Sheets of this kind make up the 24 mm long stator core of a 12-slot, 10-pole motor that runs at up to 500 Hz electrical. The core is shrunk into a 54 H6 aluminium bore that reaches 90 °C, round a 30.2 mm rotor. Each tooth carries 154 µWb and a coil of 56 turns, 0.465 mm over the enamel, laid by a 1.2 mm needle through the slot's mouth. Angles count from a tooth's centre. At 60 degrees a 2 mm dowel reaches in to a radius of 26.1 mm; at 15 degrees an M3 screw's tip reaches 27 mm. End insulators locate by 1.1 mm pegs at a radius of 25.3 mm, at 0 and ±150 degrees. The yearly need is 2.4 million sheets.

At 500 Hz the iron must be thin and insulated, and 2.4 million pieces call for a fast press. I use 0.5 mm M400-50A with bonding varnish, so 48 sheets bake into a 24 mm core without welds or rivets.

Teeth are 4 mm wide: 154 µWb over 4 x 24 mm is 1.6 T. Behind a slot the yoke is at least 2.3 mm, and 2.2 mm under the screw's notch. Each side carries half a tooth's flux, so both exceed the 2 mm that 1.6 T needs. The slot's mouth is 2 mm, which leaves the needle 0.4 mm each side.

The 31 mm bore gives a 0.4 mm running gap. The rim is 54.1 ±0.02 mm, so even the smallest core in the widest bore keeps its grip when the aluminium expands: it has 0.061 mm of interference at 20 °C, and at 90 °C the aluminium has outgrown the steel by 0.043 mm, which leaves 0.018 mm. With ±0.04 mm that core would be 0.002 mm loose. A carbide die holds the closer band, and the rim is gauged as the die wears. A 2.2 mm keyway takes the dowel, and the wider notch clears the screw. Being unlike, the two notches also let a sheet into the stacking nest one way only.

The part in build123d (millimetres):

```python
"""Stator lamination."""

from math import cos, radians, sin
from build123d import *

LEAD_IN, EDGE = 0.5, 0.3
SEAT_D = 54
STACK_PIN_ANGLE = 45
SLOTS = 12
SHEET_T = 0.5
STATOR_TURN = -15
STATOR_FIT, STATOR_BORE, TOOTH_W, SLOT_FLOOR, SLOT_R = 0.1, 31, 4, 24.5, 1
STATOR_D = SEAT_D + STATOR_FIT  # held within 0.02 either way, so that the smallest core still grips at 90 C
SLOT_MOUTH, SHOE_ROOT, SHOE_TIP = 2, 16.7, 16
KEYWAY_W, KEYWAY_FLOOR, SCREW_WAY_W, SCREW_WAY_FLOOR = 2.2, 25.9, 3.6, 26.7  # notches in the rim, for the dowel and under the cap screw's tip
PEG_R = 25.3
PEG_ANGLES = (0, 150, -150)
PEG_HOLE_D = 1.3
HALF_SLOT = 180 / SLOTS


def turned(point, angle):
    a = radians(angle)
    return (point[0] * cos(a) - point[1] * sin(a), point[0] * sin(a) + point[1] * cos(a))


PEG_SPOTS = [turned((PEG_R, 0), angle) for angle in PEG_ANGLES]


def outline(corners):
    """A face through corners (x, y) or (x, y, radius)."""
    points = [c[:2] for c in corners]
    clockwise = sum(a[0] * b[1] - a[1] * b[0] for a, b in zip(points, points[1:] + points[:1])) < 0
    with BuildSketch() as sketch:
        Polygon(*(points[::-1] if clockwise else points), align=None)
        for x, y, radius in (c for c in corners if len(c) == 3):
            fillet(sketch.vertices().sort_by_distance((x, y, 0))[0], radius)
    return sketch.sketch


def beside_tooth(along, across):
    """A point of the tooth before the slot on +x, in that slot's coordinates."""
    return turned((along, across), -HALF_SLOT)


def slot_floor_corner(play=0):
    a, flank = radians(HALF_SLOT), TOOTH_W / 2 - play
    return (*beside_tooth((SLOT_FLOOR + play - flank * sin(a)) / cos(a), flank), SLOT_R + play)


def both_sides(side):
    return side + [(c[0], -c[1], *c[2:]) for c in side[::-1]]


def slot_corners():
    """A slot on +x between parallel teeth with shoes."""
    a = radians(HALF_SLOT)
    lip = ((SHOE_TIP - SLOT_MOUTH / 2 * sin(a)) / cos(a), -SLOT_MOUTH / 2)
    return both_sides([(STATOR_BORE / 2 - 1, -SLOT_MOUTH / 2), lip, beside_tooth(SHOE_ROOT, TOOTH_W / 2), slot_floor_corner()])


def rim_notch(angle, floor, width, radius):
    """Corners of a notch that is open to a round rim."""
    return [(*turned(c, angle), *c[2:]) for c in both_sides([(floor, -width / 2, radius), (STATOR_D / 2 + LEAD_IN, -width / 2)])]


STACK_NOTCHES = [rim_notch(STACK_PIN_ANGLE - STATOR_TURN, KEYWAY_FLOOR, KEYWAY_W, EDGE), rim_notch(-STATOR_TURN, SCREW_WAY_FLOOR, SCREW_WAY_W, SHEET_T / 2)]

slot, notches = outline(slot_corners()), [outline(notch) for notch in STACK_NOTCHES]
with BuildPart() as part:
    with BuildSketch():
        Circle(STATOR_D / 2)
        Circle(STATOR_BORE / 2, mode=Mode.SUBTRACT)
        with PolarLocations(0, SLOTS, HALF_SLOT):
            add(slot, mode=Mode.SUBTRACT)
        with Locations(*PEG_SPOTS):
            Circle(PEG_HOLE_D / 2, mode=Mode.SUBTRACT)
        add(notches, mode=Mode.SUBTRACT)
    extrude(amount=SHEET_T)

result = part.part
```
